While a pot is being stirred, the stirrer's spare mains cord has to hang clear of the hob. The holder stands in the top of an aluminium lip, 192 mm above the pot's base and 163.5 mm behind its axis, where a hole 2.55 mm across and 13 mm deep is available. The pot's hot rim ends at radius 137. A 50 mm knob sits just behind the lip, reaching radius 190 and height 190, and must stay free to turn. The cord is 6 mm thick and hangs in two loops up to 110 mm long, weighing about 1 N with its plug; someone will also tug it with 10 N. It lives in steam, and we need 3,000 a year.

The loops must hang behind both rim and knob, so the holder has to reach up and back from a very small hole. A bent wire does that with no tooling of its own.

It is 2.5 mm stainless spring steel. The first 12 mm are bonded into the lip. Just above it the wire leans back 19° and runs 124 mm up, which carries the cord some 80 mm outside the rim. It then turns over, drops 32 mm and turns up again for 28 mm. This leaves a trough 11.5 mm wide inside, where a second turn of cord can lie on the first.

A 10 N tug back and down on the cord acts about 100 mm from the root and gives 1,000 N mm / 1.53 mm³ = 650 MPa. Soft stainless would stay bent; hard-drawn spring wire comes back. The tightest bend has an inside radius of 4.75 mm, 1.9 times the wire, which suits such hard material.

The free end points up. Cut square, it would have a hard edge that can nick the mains cord's sheath or scratch a hand each time the cord is hung up. That end therefore has a 1 mm radius all round, free of burrs, which leaves a flat only 0.5 mm across.

CAD program (OpenSCAD, mm):

```openscad
// Cord holder.
//
// The origin is the centre of the wire's lower end, 12 mm down in the lip:
// 180 mm above the pot's base and 163.5 mm behind its axis. +Y points back, +Z up.

$fn = 96;

HOLDER_D = 2.5;
HOLDER_SUNK = 12;
HOLDER_LEAN = 19;
HOLDER = [HOLDER_SUNK + 4, [6, -HOLDER_LEAN], 124, [7, -167], 32, [7, 174], 28];
END_R = 1;  // on the free end, free of burrs, to spare the cord's sheath and hands

function along(heading) = [cos(heading), sin(heading)];

// The [point, heading] stations of one bend, without its start
function bend(start, heading, radius, turn) =
    let (steps = ceil(abs(turn) * $fn / 360))
    [for (k = [1:steps])
        let (
            part = turn * k / steps,
            chord = 2 * radius * sin(abs(part) / 2),
            way = heading + part / 2
        )
        [start + chord * along(way), heading + part]];

// A flat line of straights and [radius, degrees] bends; plus turns left.
// Its points are [y, z].
function track(start, heading, moves, i = 0) =
    i == len(moves) ? [[start, heading]] :
    let (
        move = moves[i],
        stations = is_list(move)
            ? bend(start, heading, move[0], move[1])
            : [[start + move * along(heading), heading]],
        end = stations[len(stations) - 1]
    )
    concat(
        [[start, heading]],
        [for (k = [0:1:len(stations) - 2]) stations[k]],
        track(end[0], end[1], moves, i + 1)
    );

// A round skin through [point, heading, radius] rings
module skin(rings) {
    n = $fn;
    last = len(rings) - 1;
    points = [for (ring = rings, j = [0:n - 1])
        let (
            a = 360 * j / n,
            r = ring[2],
            p = ring[0] + r * sin(a) * along(ring[1] - 90)
        )
        [r * cos(a), p[0], p[1]]];
    sides = [for (i = [0:last - 1], j = [0:n - 1])
        let (k = (j + 1) % n)
        [i * n + j, (i + 1) * n + j, (i + 1) * n + k, i * n + k]];
    lower_end = [for (j = [0:n - 1]) j];
    free_end = [for (j = [n - 1:-1:0]) last * n + j];
    polyhedron(points, concat([lower_end], sides, [free_end]), convexity = 6);
}

line = track([0, 0], 90, HOLDER);
d = HOLDER_D;

// The free end is the one farthest back
tip = line[len(line) - 1];

skin(concat(
    [for (i = [0:len(line) - 2]) [line[i][0], line[i][1], d / 2]],
    [for (a = [0:360 / $fn:90])
        [tip[0] - END_R * (1 - sin(a)) * along(tip[1]),
         tip[1],
         d / 2 - END_R * (1 - cos(a))]]
));
```
